A frameless motor in a robot joint needs a housing that ties it to its gear. Distances run backward from the gear's rear face, and angles anticlockwise as seen from the gear.

- Gear: 105 mm locating bore, 3.5 mm deep, with an O-ring round it; four M4 threads on a 116 mm circle at 45, 135, 225 and 305°.
- Stator: 100 mm across, from 19.5 to 46.5 mm. Its windings, 95 mm across, stand out 6 mm at each end and stay 1.5 mm from metal. Peak torque 12 N m.
- Shaft bearing: 52 mm outside, from 54.5 to 61.5 mm; it slides under a wave spring 1.5 mm high.
- Brake at 64.5 mm: centred by a skirt of 77 mm inside diameter, 1.5 mm long, with four M3 screws on a 72 mm circle at the same angles.
- Motor leads leave sideways; an M3 earth screw is needed.
- The joint is 129 mm wide inside. 1,000 a year.

Stator, bearing and gear must share one axis, or the rotor runs off centre in its air gap. A turned part does this: spigot, stator bore and bearing seat are all round the same axis. Aluminium also leads the windings' heat to the joint.

The stator's bore is 100.05 mm, which leaves a thin film for the bond. Peak torque shears it by only 240 N / 8,480 mm² = 0.03 MPa. A 0.8 mm shoulder stops the stator and still clears the windings by 1.7 mm. The wall outside is 3.5 mm.

The bearing seat is 52.025 mm, so the ring can slide, and 8.5 mm deep for bearing and spring, with a 1.5 mm lip behind. The 10 mm end wall gives the brake's M3 screws long threads, and a step on it centres the skirt. The front flange is 124 mm across and 6 mm thick, with a thread for the earth screw. A 6 mm side hole lets the leads out.

The model, in build123d:

```python
"""Motor housing 100."""

import math
from types import SimpleNamespace as Sizes
from build123d import *

CLEARANCE = {2.5: 2.9, 3: 3.4, 4: 4.5, 5: 5.5, 6: 6.6, 12: 13.5}
KEYED = (45, 135, 225, 305)  # four screws, one out of step: what they hold fits one way only
SLIP = 0.04
BOND = 0.05
LEAD_IN = 0.5
REAR_85 = Sizes(size=85, shaft_bore=34, bearing=(40, 52, 7), tail=39, brake=(80, 14, 4, 380), pcd=72, m=3, screw=35, encoder=56, sleeve=(30, 28), throat=24, sleeve_bearing=(30, 37, 4))
MOTOR_100 = Sizes(od=100, stack=27, coil=6, gap_d=75, bore=62, torque=4.3, peak=12, grams=(760, 330), housing=107, flange=124, pcd=116, m=4, screw=12, spigot=105, cord=2,
                  input=54, input_t=5, input_pcd=81, input_m=3, input_screw=8, cable=5.4, core=1.5, rear=REAR_85)
STATOR_SHOULDER = 0.8
COIL_ROOM = 2
INPUT_GAP = 0.5
MOTOR_FLANGE = 6
MOTOR_SPIGOT = 3
LEAD_HOLE = 6
BEARING_SLIDE = 0.025
SPRING_ROOM = 1.5
BEARING_LIP = 1.5
SKIRT, SKIRT_STEP = 1.5, 1.8  # brake, reader and end cover each have a skirt, so thick and long, on a step of the piece before
ENCODER_RING = 4
READING_GAP = 0.5
READER_FLOOR = 2.5
READER = ENCODER_RING + 2 * READING_GAP + READER_FLOOR
END_FLANGE = ENCODER_RING + 2 * READING_GAP
EARTH_ANGLE = 110
DOWN = (Align.CENTER, Align.CENTER, Align.MAX)


def upright(at):
    """The plane in which a half section (radius, height) about the z axis of `at` is drawn."""
    return Plane(at.origin, x_dir=at.x_dir, z_dir=-at.y_dir)


def half_section(points, at=Plane.XY):
    with BuildSketch(upright(at)) as section:
        with BuildLine():
            Polyline(*points, close=True)
        make_face()
    return section.sketch


def turn(points, at=Plane.XY, mode=Mode.ADD):
    """Revolves a half section into the part that is being built."""
    return revolve(half_section(points, at), Axis(at.origin, at.z_dir), mode=mode)


def keyed_circle(pcd):
    return [polar(pcd / 2, angle) for angle in KEYED]


def polar(r, angle):
    return r * math.cos(math.radians(angle)), r * math.sin(math.radians(angle))


def holes(at, spots, d, depth):
    with Locations(*[at.location * Pos(*spot) for spot in spots]):
        Cylinder(d / 2, depth, align=DOWN, mode=Mode.SUBTRACT)


def motor_levels(motor):
    """Heights in a motor, whose z = 0 is the gear's rear face; z points into the gear, so distances backward are negative; each but front, wall and lead is the rear face of what it names."""
    coupling = -INPUT_GAP - motor.input_t
    flange = coupling - motor.input_m
    front = flange - motor.input_m - COIL_ROOM - motor.coil
    back = front - motor.stack
    wall = back - motor.coil - COIL_ROOM
    rear = wall - motor.rear.bearing[2] - SPRING_ROOM - BEARING_LIP
    brake = rear - motor.rear.brake[1]
    reader = brake - READER
    return Sizes(coupling=coupling, flange=flange, front=front, back=back, wall=wall, lead=wall + LEAD_HOLE / 2 + 0.5, rear=rear, brake=brake,
                 tail=brake - READING_GAP - ENCODER_RING, reader=reader, cover=reader - END_FLANGE, end=reader - END_FLANGE - motor.rear.sleeve_bearing[2])


def skirt_step(rear, z):
    """The step for the next piece's skirt, at a rear face z."""
    r = (rear.brake[0] - SLIP) / 2 - SKIRT
    return [(r, z + SKIRT_STEP), (r, z + 0.3), (r - 0.3, z)]


def motor_housing_sections(motor):
    """Outside and inside of a motor housing, as (radius, z) from the gear's end."""
    z, c, seat_r = motor_levels(motor), LEAD_IN, (motor.rear.bearing[1] + BEARING_SLIDE) / 2
    outside = [(motor.spigot / 2 - c, MOTOR_SPIGOT), (motor.spigot / 2 - SLIP / 2, MOTOR_SPIGOT - c), (motor.spigot / 2 - SLIP / 2, 0), (motor.flange / 2, 0),
               (motor.flange / 2, -MOTOR_FLANGE), (motor.housing / 2, -MOTOR_FLANGE), (motor.housing / 2, z.rear + SKIRT_STEP + c), (motor.housing / 2 - c, z.rear + SKIRT_STEP),
               *skirt_step(motor.rear, z.rear)]
    bore, step = (motor.od + BOND) / 2, motor.od / 2 - STATOR_SHOULDER
    inside = [(bore + c, MOTOR_SPIGOT), (bore, MOTOR_SPIGOT - c), (bore, z.back), (step, z.back), (step, z.wall), (seat_r + c, z.wall), (seat_r, z.wall - c),
              (seat_r, z.rear + BEARING_LIP), (seat_r - 3, z.rear + BEARING_LIP), (seat_r - 3, z.rear)]
    return outside, inside


def lead_hole(motor):
    """The leads leave in a glass sleeve, which the stator's potting fixes in this hole."""
    return Plane((0, motor.housing / 2, motor_levels(motor).lead), z_dir=(0, 1, 0))


motor = MOTOR_100

outside, inside = motor_housing_sections(motor)
z = motor_levels(motor)
with BuildPart() as housing:
    turn(outside + inside[::-1])
    holes(Plane.XY, keyed_circle(motor.pcd), CLEARANCE[motor.m], MOTOR_FLANGE)
    holes(Plane.XY, [polar(motor.pcd / 2, EARTH_ANGLE)], 3, MOTOR_FLANGE)
    holes(Plane.XY.offset(z.wall), keyed_circle(motor.rear.pcd), motor.rear.m, z.wall - z.rear)
    holes(lead_hole(motor), [(0, 0)], LEAD_HOLE, 8)

result = housing.part
```
